A sewer crawler goes down the shaft on a hook. Two flat stainless bars, pivoted on its deck, end behind it, and this piece joins their ends and takes the hook.

- Bar ends: 8 mm thick and 10 mm high, their middles 144 mm apart.
- Load: 400 N from the hook, nearly in line with the bars, with jerks.
- The hook must find the middle by itself, so that the vehicle hangs straight.
- When folded down, the piece rests on a hexagonal nut of the tether plug. The nut's top flat is level with the bars' lower edges and reaches from 28 to 68 mm behind their ends.
- It is grabbed with gloves, hosed down and knocked about.
- 200 a year.

Bent round bar suits hook and hand alike, with no edges. I use 304, which welds to the stainless bars and is polished with them afterwards.

The worst case is the hook at the middle with no help from the bars' stiffness: 200 N × 72 mm = 14.4 N m. In 10 mm bar that is 147 MPa. An 8 mm bar would see 286 MPa, beyond the yield of about 205 MPa. Ten millimetres also matches the height of the bar ends, so the weld runs flush.

From each end a 5 mm straight leads into a knee of 20 mm radius and 45 degrees. One bow of 93.5 mm radius joins the knees, and on that curve the hook slides to the middle. The bow's centre line lies 46.5 mm behind the bar ends, so the hoop comes down on the nut's flat.

The part in build123d (millimetres):

```python
"""Hoop."""

import math
from build123d import *

DECK_W = 110
BAIL_SPACER = 12
BAIL_IN = DECK_W / 2 + BAIL_SPACER + 1
BAIL_T = 8
HOOP_D = 10
HOOP_LEG = 5
HOOP_KNEE_R = 20
HOOP_KNEE = 45
AFT = (-1, 0, 0)
HOOP_Y = BAIL_IN + BAIL_T / 2
HOOP_R = (HOOP_Y - HOOP_KNEE_R * (1 - math.cos(math.radians(HOOP_KNEE)))) / math.cos(math.radians(HOOP_KNEE))

with BuildPart() as hoop:
    with BuildLine() as path:
        leg = Line((0, -HOOP_Y), (-HOOP_LEG, -HOOP_Y))
        knee = JernArc(leg @ 1, leg % 1, HOOP_KNEE_R, -HOOP_KNEE)
        bow = JernArc(knee @ 1, knee % 1, HOOP_R, 2 * HOOP_KNEE - 180)
        knee = JernArc(bow @ 1, bow % 1, HOOP_KNEE_R, -HOOP_KNEE)
        Line(knee @ 1, (0, HOOP_Y))
    with BuildSketch(Plane((0, -HOOP_Y, 0), z_dir=AFT)):
        Circle(HOOP_D / 2)
    sweep(path=path.wire())

result = hoop.part
```
